Main housing of a pluggable optical transceiver, open below. In mm: x from the tip, y from the middle, z from the underside.

- Cage: 18.35 x 8.5. Stop x 4.2, in a recess 10.6 x 1.2 or more. Latch shoulders x 33.8, 62.5 N each. Beyond x 52.4, up to z 11.9.
- Cover: seam z 2.25; skirts inside y 8.5, up to z 3.8; nose from x 9.4, its hooking face z 1.2; M1.6 screws x 51.5, y ±5.5, reaching z 5.4.
- Board: top z 3.25, half-width 7.6, from x 29 6.1, end x 46. Edge notches 2 across at x 17.5; 60 N. Optics reach z 7.3.
- Heat pads 10 x 2.4, x 23.8, y ±6.1, pressed to 0.7.
- Latch slider: arms 0.4 thick, outer face y 9.13, dipping to 8.03 at x 33.6–40; bridge underside z 10.6, from x 59.5. Hooks x 48.2–48.6, in to y 7.15, up to z 3.85. It slides 2.3 toward the cable.
- Springs 1.6 across, x 48.6–60.1, y ±7.85, z 3.1.
- Cable anchor: flange 4.6 square, x 64–65.5, neck 3, axis z 5.05; 125 N.
- 200,000 yearly.

Board, optics, springs and anchor load from below, so the shell is a deep tub. Zinc, die cast and nickel plated, shields, conducts and fills a 0.8 mm roof. Two toes hook under the cover's nose, and each needs a slide in the die. The screw bosses are tapped.

Cable pull ends on a 1.5 mm rear wall. The flange touches about 9.7 mm² of it, so 125 N gives 13 MPa. On the latch shoulders, 0.85 mm of bite remains after their edges are sloped to let the flaps slide out.

Two keys, 1.95 mm across at the tip, take the board's 60 N. Four ribs end in small pips that crush 0.04 mm on the board and clamp it. A thicker board crushes them further, up to 0.14 mm. But 1 mm board varies by 0.1 mm, and one more than 0.04 mm thin lies clear of the pips: then only the heat pads press it down. Posts beside the optics stop 0.7 mm above the board and lead heat to the roof.

The side walls are set in for the slider's arms, and a lip at y = 8.08 keeps the arms from spreading. The hump's rear face stops the slider's return. A 1.6 mm cross wall shuts off the board's room except for a fibre gate. The hump is cored.

The model, in FreeCAD:

```python
"""Top shell."""

from math import atan2, cos, degrees, radians, sin, tan
import FreeCAD as App
import Part
from FreeCAD import Vector

half, height, nose_x = 18.35 / 2, 8.5, 52.4
nose_x = 8.5 if False else nose_x
stop_x, recess_z = 4.2, 6.8
shoulder_x = stop_x + 29.6
card_z = 2.25
card_t = 1
card_top = card_z + card_t
length, lip_z, wall_y, roof_z, seam_z = 67, 5.8, 8.3, 7.7, card_z
draft, core_draft, gap, edge_r, cast_r, lead_in = 0.5, 1.5, 0.1, 0.25, 0.3, 0.3
key_groove_y = 6.7
mark_x, mark_y, mark_d = 2.7, 6, 2
post_x, bulkhead_x, bulkhead_t, toe, toe_z = 7.5, 9.4, 1.2, 1, 1.2
hump_x = (56.6, 59.5)
hump_z = 11
screw_x = 51.5
screw_y = 5.5
screw_d = 1.6
groove_y, pocket_y, skirt_y, skirt_z = 8.6, 7.55, 8.5, 3.8
boss_d = 3.6
tap_z = 6.9
rear_wall = 1.5
cross_wall = 1.6
fibre_gate = 3.4
key_x, key_d, rib_l, pip_d, pip_bite = 17.5, 1.95, 2.2, (0.5, 0.1), 0.04
sheet, bend_r, root_r, stroke = 0.4, 0.4, 1.2, 2.3
arm_y = half - gap / 2 - sheet / 2
hook_x = 48.6
hook_z = 3.85
dip = 1.1
dip_x = 40
tip_x = 31
keeper_x = 39.5
keeper_z = 7.1
shoulder_y = half - 0.3
shoulder_run = 1
spring_d = 1.6
spring_l = 11.5
spring_y = 7.85
nest_y, nest_z = spring_y - spring_d / 2, hook_z + 0.25  # the spring's pocket
body_half = 7.6
waist_x = 29
tail_half = 6.1
board_end = 46
ledge = 0.6
axis_z = 5.05
pad_size = (10, 2.4, 1)
pad_gap = 0.7
pad_x = 23.8
pad_y = 6.1
cable_d, bundle_d, fibre_bow = 3, 1, 0.9
flange_l = 1.5
flange_w = 4.6
flange_r = 0.8
flange_x = length - rear_wall - flange_l
sides, OUT = (1, -1), 12
screws, keys = [(screw_x, s * screw_y) for s in sides], [(key_x, s * body_half) for s in sides]
bulkhead_end, room_end, inside_end, tip_slot_x = bulkhead_x + bulkhead_t, board_end + 2 * gap, length - rear_wall, tip_x - 2 * gap

XY = App.Rotation()
XZ = App.Rotation(Vector(1, 0, 0), 90)
YZ = App.Rotation(Vector(1, 1, 1), 120)


def box(x0, x1, y0, y1=None):
    """Corners of a rectangle, about the middle if y1 is left off."""
    y0, y1 = (-y0, y0) if y1 is None else sorted((y0, y1))
    return [(x0, y0), (x1, y0), (x1, y1), (x0, y1)]


def mirrored(points):
    return [(x, -y) for x, y in points] + points[::-1]


def outline(points, z, r=0, inset=0):
    """Edges of an outline at height z with corners of radius r, its sides then moved inward by inset."""
    corners = [Vector(x, y, z) for x, y in points]
    arcs = []
    for before, corner, after in zip(corners[-1:] + corners[:-1], corners, corners[1:] + corners[:1]):
        u, v = (corner - before).normalize(), (after - corner).normalize()
        turn = atan2(u.cross(v).z, u.dot(v))
        tip = corner + (v - u) * (inset / sin(turn))
        radius = r and (r - inset if turn > 0 else r + inset)
        run = radius * tan(abs(turn) / 2)
        middle = tip + (v - u).normalize() * (radius / cos(turn / 2) - radius)
        arcs.append((tip - u * run, middle, tip + v * run))
    edges = []
    for i, arc in enumerate(arcs):
        edges.append(Part.LineSegment(arcs[i - 1][2], arc[0]).toShape())
        if r:
            edges.append(Part.Arc(*arc).toShape())
    return edges


def drafted_side(near, far):
    """Plane or cone between two matching edges of an outline."""
    (a, b), (far_a, far_b) = [[v.Point for v in edge.Vertexes] for edge in (near, far)]
    if isinstance(near.Curve, Part.Circle):
        angle = degrees(near.LastParameter - near.FirstParameter)
        return Part.LineSegment(a, far_a).toShape().revolve(near.Curve.Center, near.Curve.Axis, angle)
    return Part.Face(Part.makePolygon([a, b, far_b, far_a, a]))


def prism(points, start, end, taper=0, plane=XY, r=0):
    """An outline with corners of radius r, extruded from start to end; a positive taper narrows it."""
    near = outline(points, start, r)
    base = Part.Face(Part.Wire(near))
    if taper:
        far = outline(points, end, r, abs(end - start) * tan(radians(taper)))
        faces = [drafted_side(a, b) for a, b in zip(near, far)]
        solid = Part.Solid(Part.Shell(faces + [base, Part.Face(Part.Wire(far))]))
    else:
        solid = base.extrude(Vector(0, 0, end - start))
    solid.Placement = App.Placement(Vector(), plane)
    return solid


def round_top(solid, r, along_x=False):
    """Fillet the edges of the top face, or only those along x."""
    top = solid.BoundBox.ZMax - 0.01
    edges = [e for e in solid.Edges if e.BoundBox.ZMin > top and (not along_x or e.BoundBox.YLength < 0.01)]
    return solid.makeFillet(r, edges)


def notch(width, top):
    """Corners (y, z) of a drafted notch that opens toward the base."""
    mouth = width / 2 + top * tan(radians(core_draft))
    return [(-mouth, 0), (mouth, 0), (width / 2, top), (-width / 2, top)]


tapped = True

deck_z, body_y, tail_y, waist_end, nest_x = hump_z - sheet - gap, body_half + gap, tail_half + gap, waist_x + 2 * gap, flange_x - 1.2

# Roof and long lip, with the upper latch shoulders and the lips that keep the slider's arms from spreading
shell = (
    round_top(prism(box(0, hump_x[1], half), lip_z, height), edge_r, along_x=True)
    .cut(prism(box(shoulder_x, length, OUT), lip_z, keeper_z))
    .cut(prism(box(keeper_x, length, OUT), lip_z, roof_z))
    .cut(prism(box(shoulder_x, length, arm_y - dip + (sheet + gap) / 2), keeper_z, roof_z))
)
# A slope from each shoulder's edge to the side, up which the lifted flap slides
for s in sides:
    slope = [(shoulder_x - shoulder_run, s * half), (shoulder_x, s * shoulder_y), (shoulder_x, s * half)]
    shell = shell.cut(prism(slope, lip_z, keeper_z))

# Walls: full width up to the latch, then set in for the slider's arms
shell = shell.fuse(
    prism(mirrored([(bulkhead_x, body_y), (bulkhead_x - 1, wall_y), (post_x, wall_y), (post_x, half), (tip_slot_x, half)]), lip_z, seam_z, draft)
).fuse(
    prism(mirrored([(waist_x, pocket_y), (dip_x + stroke + 0.4, pocket_y), (dip_x + stroke + 2.4, groove_y), (length, groove_y)]), roof_z, seam_z, draft)
)
for s in sides:
    shell = shell.fuse(prism(box(post_x, bulkhead_x - gap, s * wall_y, s * half), lip_z, 0, draft))
    shell = shell.fuse(prism(box(post_x + 1, bulkhead_x + toe, s * (skirt_y - gap), s * (half - gap)), 0, toe_z))  # hooks under the base's nose, without play

# Stop face between two ears, the groove beside one of them, and the ejectors' marks
shell = (
    shell.cut(prism(box(0, stop_x, wall_y), recess_z, height))
    .cut(prism(box(0, bulkhead_x, key_groove_y, wall_y), recess_z, height))
    .cut(prism([(0, height - lead_in), (2 * lead_in, height), (0, height)], -OUT, OUT, plane=XZ))
)
for s in sides:
    shell = shell.cut(Part.makeCylinder(mark_d / 2, gap, Vector(mark_x, s * mark_y, lip_z)))

# Hump, and the deck under the slider's bridge
hump = prism([(nose_x, height), (hump_x[0], hump_z), (hump_x[1], hump_z), (hump_x[1], height)], edge_r - half, half - edge_r, plane=XZ)
deck = round_top(prism(box(hump_x[1], length, groove_y), roof_z, deck_z), bend_r, along_x=True)
shell = shell.fuse(hump).fuse(deck)

# The board's shielded room; behind its cross wall, which only the fibres pass, the anchor's room and the hump's core
board_room = round_top(
    prism(
        mirrored([(bulkhead_end, body_y), (waist_end, body_y), (waist_end, tail_y), (room_end, tail_y)]),
        seam_z, roof_z, core_draft, r=0.5,
    ),
    cast_r,
)
anchor_room = round_top(
    prism(
        mirrored([(room_end + cross_wall, tail_y), (inside_end, tail_y), (inside_end, flange_w / 2 + 1.2), (nest_x, flange_w / 2 + 1.2)]),
        seam_z, roof_z, core_draft, r=0.5,
    ),
    cast_r,
)
cable = Part.makeCylinder((cable_d + gap) / 2, length - nest_x + 1, Vector(nest_x - 1, 0, axis_z), Vector(1, 0, 0))
shell = (
    shell.cut(board_room)
    .cut(anchor_room)
    .cut(prism(box(hump_x[0] - 0.5, nest_x - 0.6, tail_y - 0.6), roof_z, deck_z - 1, 2 * core_draft, r=0.4))
    .cut(prism(notch(fibre_gate, axis_z + fibre_bow + bundle_d), board_end - 1, screw_x, plane=YZ, r=0.6))
    .cut(prism(notch(flange_w + gap, axis_z + flange_w / 2 + gap / 2), flange_x - gap, inside_end, plane=YZ, r=flange_r - gap))
    .cut(prism(box(nest_x - 1, length, cable_d / 2 + gap / 2), seam_z, axis_z))
    .cut(cable)
)

# The bulkhead clears the lanes. Over the base's ledges, four ribs end in pips that crush on the board and clamp it
shell = shell.cut(prism(box(post_x, bulkhead_end + 1, body_y), seam_z, card_top + 0.3))
for s in sides:
    for x, edge in ((bulkhead_end + rib_l / 4, body_half), (room_end - rib_l / 4, tail_half)):
        rib = prism(box(x - rib_l / 2, x + rib_l / 2, s * (edge - ledge), s * (edge + ledge)), card_top + gap, roof_z, -core_draft)
        pip = Part.makeCone(
            pip_d[1] / 2, pip_d[0] / 2, gap + pip_bite, Vector(x, s * (edge - ledge / 2), card_top - pip_bite)
        )
        shell = shell.fuse(rib).fuse(pip)
    # A post leads the heat from each upper pad to the roof, where the cage's sink rides
    post_y = s * (pad_y - pad_size[1] / 2)
    shell = shell.fuse(prism(box(key_x, waist_x + 1, post_y, s * (body_y + 0.3)), card_top + pad_gap, roof_z, -core_draft))
    root = Vector(pad_x, post_y, roof_z)
    shell = shell.makeFillet(cast_r, [min(shell.Edges, key=lambda e: e.CenterOfMass.distanceToPoint(root))])

# Keys for the board, bosses for the screws, and pockets for hooks and springs, open to the seam
for spots, d, z in ((keys, key_d, seam_z + gap), (screws, boss_d, seam_z)):
    for x, y in spots:
        boss = Part.makeCone(d / 2, d / 2 + (roof_z - z) * tan(radians(draft)), roof_z - z, Vector(x, y, z))
        shell = shell.fuse(boss)
for s in sides:
    shell = (
        shell.cut(prism(box(bulkhead_x - gap, shoulder_x, s * (skirt_y - gap), s * OUT), seam_z, skirt_z))  # for the base's skirt
        .cut(prism(box(hook_x - sheet - 2 * gap, hook_x + spring_l, s * nest_y, s * OUT), nest_z, seam_z, -core_draft))
        .cut(prism([(hump_x[1] - root_r, roof_z), (hump_x[1], roof_z), (hump_x[1], roof_z + root_r)], s * groove_y, s * OUT, plane=XZ))
    )
if tapped:
    for x, y in screws:
        shell = shell.cut(Part.makeCylinder(screw_d / 2, tap_z - seam_z, Vector(x, y, seam_z)))

result = shell.removeSplitter()
Part.show(result)
```
